Please design the rear wall of a small unmanned aircraft's pod, which carries its pusher engine. Fifty a year. Datum: y from the centre plane, z from the ground, x = 0 at the wall's rear face.

- The pod skin's inside there is a rounded section, 152 mm wide and z 258 to 426, widest at z 337.
- Four rubber engine mounts, 25 mm across with M6 studs, bear on the rear face at y ±48, z 296 and 406.
- The carburettor, 30 mm square and centred at z 351, needs intake air, a throttle rod and a fuel hose from inside.
- Two spark-plug caps must pass at y ±50, z 377. Each needs a round opening of 25 mm.
- A 4 mm tray meets the front face with its top at z 358, and has tabs at y 34 to 56 on each side.

The engine group is 2 kg, centred 90 mm aft, and sees 3.8 g. It pushes forward with about 130 N and twists with 5.9 N m. Expect petrol and oil.

The wall is a flat plate full of holes, so I laser-cut it from plywood and varnish it against fuel.

At 3.8 g the engine weighs 75 N. Its overhang pulls on two mounts with 75 × 90/110/2 = 31 N each, and thrust presses the wall rather than pulling it. Strength therefore doesn't set the thickness. The M6 blind nuts do: their barrels are 7.7 mm long, so the plate is 9 mm. They sit in 8 mm holes with their flanges on the front face.

One 52 x 62 mm window at z 358 serves air, throttle rod and hose. Its 6 mm corners avoid sharp notches. The tray's slot runs out of the window on both sides, to y ±56.

The 25 mm holes let the plug caps through, and leave about 12 mm of wood to the window and to the edge, and 6 mm to the tray's slot. The outline is 0.1 mm inside the skin at the rear face, for glue. The pod widens forward and the laser cuts square, so at the front face the gap grows to about 1 mm at the sides and 2.5 mm at the top. Thickened epoxy has to fill it.

The model, in CadQuery:

```python
"""Firewall."""

import math
import cadquery as cq

GLUE = 0.1  # bond line between a skin and what it lies on
POD_SKIN = 1.7
FLOOR_PLY = 4
HEAVY_PLY = 9
POD_ROWS = [
    (-30, 75, 258, 420, 337, 3.4), (0, 78, 256, 428, 337, 3.4), (70, 85, 252, 446, 337, 3.2),
    (160, 94, 248, 463, 337, 3.1), (260, 99, 244, 473, 337, 3.0), (400, 100, 240, 477, 337, 2.9),
    (640, 100, 237, 477, 336, 2.8), (740, 98, 236, 474, 334, 2.7), (826, 95, 236, 466, 330, 2.6),
    (912, 89, 236, 450, 324, 2.5), (997, 78, 238, 426, 316, 2.3), (1061, 66, 243, 401, 310, 2.2),
    (1104, 54, 252, 378, 306, 2.1), (1143, 39, 266, 349, 303, 2), (1168, 24, 280, 327, 302, 2),
    (1178, 12, 291, 314, 302, 2), (1181, 4, 298, 306, 302, 2),
]
POD_DRAFT = 1.5
FRAME_X = {"firewall": 0, "rear gear": 156, "front gear": 250, "tank": 438, "mast": 640, "steering": 954, "nose": 1085}  # rear faces
ARM_R = 24
THRUST_Z = 351
MOUNT_Y = 48
MOUNT_Z = 55
THROTTLE_R = 16
THROTTLE_SERVO = (125, THROTTLE_R - ARM_R, 358)
PLUG_LEAD_Y, PLUG_LEAD_Z, PLUG_LEAD_HOLE = 50, 377, 25  # in the firewall, wide enough for a spark plug's cap
SIDES = (1, -1)  # left, right


def sin(degrees):
    return math.sin(math.radians(degrees))


def cos(degrees):
    return math.cos(math.radians(degrees))


def tan(degrees):
    return math.tan(math.radians(degrees))


def evened(rows, count, weights):
    """Rows at even steps, on curves that pass through the given ones and never overshoot them."""
    steps = [math.hypot(*((v - u) * w for u, v, w in zip(a, b, weights))) for a, b in zip(rows, rows[1:])]
    rates = [[(v - u) / h for u, v in zip(a, b)] for a, b, h in zip(rows, rows[1:], steps)]
    slopes = [rates[0], *([2 * p * q / (p + q) if p * q > 0 else 0 for p, q in zip(a, b)] for a, b in zip(rates, rates[1:])), rates[-1]]
    out = []
    for i in range(count):
        s, k = i * sum(steps) / (count - 1), 0
        while k < len(steps) - 1 and s > steps[k]:
            s, k = s - steps[k], k + 1
        t, h = s / steps[k], steps[k]
        out.append(tuple((1 + 2 * t) * (1 - t) ** 2 * a + t * (1 - t) ** 2 * h * p + t * t * (3 - 2 * t) * b + t * t * (t - 1) * h * q
                         for a, b, p, q in zip(rows[k], rows[k + 1], slopes[k], slopes[k + 1])))
    return out


def between(rows, value, column=0):
    """The row at which a rising column has this value."""
    k = min(max(sum(r[column] <= value for r in rows), 1), len(rows) - 1)
    t = (value - rows[k - 1][column]) / (rows[k][column] - rows[k - 1][column])
    return tuple(a + (b - a) * t for a, b in zip(rows[k - 1], rows[k]))


def inset_rows(rows, inset):
    """Pod rows moved inward by inset, each with the draft that it needs at the centre seam."""
    out = []
    for k, (x, half, low, high, mid, full) in enumerate(rows):
        a, b = rows[max(k - 1, 0)], rows[min(k + 1, len(rows) - 1)]
        slopes = [way * (b[i] - a[i]) / (b[0] - a[0]) for i, way in ((1, 1), (2, -1), (3, 1))]
        mean = sum(slopes) / 3
        shift = inset * mean / math.hypot(1, mean)
        less = [inset * math.hypot(1, s) - s * shift for s in slopes]
        out.append((x + shift, half - less[0], low + less[1], high - less[2], mid, full, tan(POD_DRAFT) * min(math.hypot(1, mean), 3)))
    return out


def pod_row(x, inset):
    return between(inset_rows(evened(POD_ROWS, 400, (1, 2.5, 1.5, 1.5)), inset), x)


def pod_line(row):
    """The left half of a section as (y, z), from the belly to the top."""
    _, half, low, high, mid, full, draft = row
    points = []
    for k in range(241):
        out = abs(sin(k * 0.75)) ** (2 / full) if 0 < k < 240 else 0
        rise = abs(cos(k * 0.75)) ** (2 / full)
        depth = (mid - low if k < 120 else high - mid) - draft * half * out
        points.append((half * out, mid + depth * rise * (-1 if k < 120 else 1)))
    return points


def pod_section(row):
    """A section across x."""
    draft, line = row[6], pod_line(row)
    run = [(0, *line[0])]
    for a, b in zip(line, line[1:]):
        run.append((run[-1][0] + math.dist(a, b), *b))
    spots, step = [between(run, run[-1][0] * k / 20)[1:] for k in range(21)], run[-1][0] / 20

    section = cq.Workplane("YZ")
    for s in SIDES:
        ways = [cq.Vector(s * way, draft, 0).normalized() * step for way in (1, -1)]
        section = section.spline([(s * y, z) for y, z in spots], tangents=ways, parameters=list(range(21)), scale=False)
    return section.wire()


def corners(x, y):
    return [(a * x, b * y) for a in SIDES for b in SIDES]


LINING = POD_SKIN + GLUE
FIT = 0.2  # play of a tab in its slot
BAY_Z = THROTTLE_SERVO[2]
SIDE_TABS = (34, 56)  # of the tray, from the centre


def pod_outline(x, thickness, inset=LINING):
    """The outline of a frame, as (y, z)."""
    a, b = pod_row(x, inset), pod_row(x + thickness, inset)
    row = (0, min(a[1], b[1]), max(a[2], b[2]), min(a[3], b[3]), (a[4] + b[4]) / 2, min(a[5], b[5]), a[6])
    return pod_section(row)


# intake air, throttle rod and fuel hose
opening = (
    cq.Workplane("YZ", origin=(0, 0, THRUST_Z + 7))
    .rect(52, 62)
    .extrude(HEAVY_PLY)
    .edges("|X")
    .fillet(6)
)

# Slot for the tray's tabs
slot = (
    cq.Workplane("YZ", origin=(0, 0, BAY_Z - FLOOR_PLY / 2))
    .rect(2 * SIDE_TABS[1] + FIT, FLOOR_PLY + 0.3)
    .extrude(HEAVY_PLY)
)

wall = (
    pod_outline(FRAME_X["firewall"], HEAVY_PLY)
    .pushPoints([(y, THRUST_Z + z) for y, z in corners(MOUNT_Y, MOUNT_Z)])
    .circle(4)
    .pushPoints([(side * PLUG_LEAD_Y, PLUG_LEAD_Z) for side in SIDES])
    .circle(PLUG_LEAD_HOLE / 2)
    .extrude(HEAVY_PLY)
    .cut(opening)
    .cut(slot)
)

result = wall
```
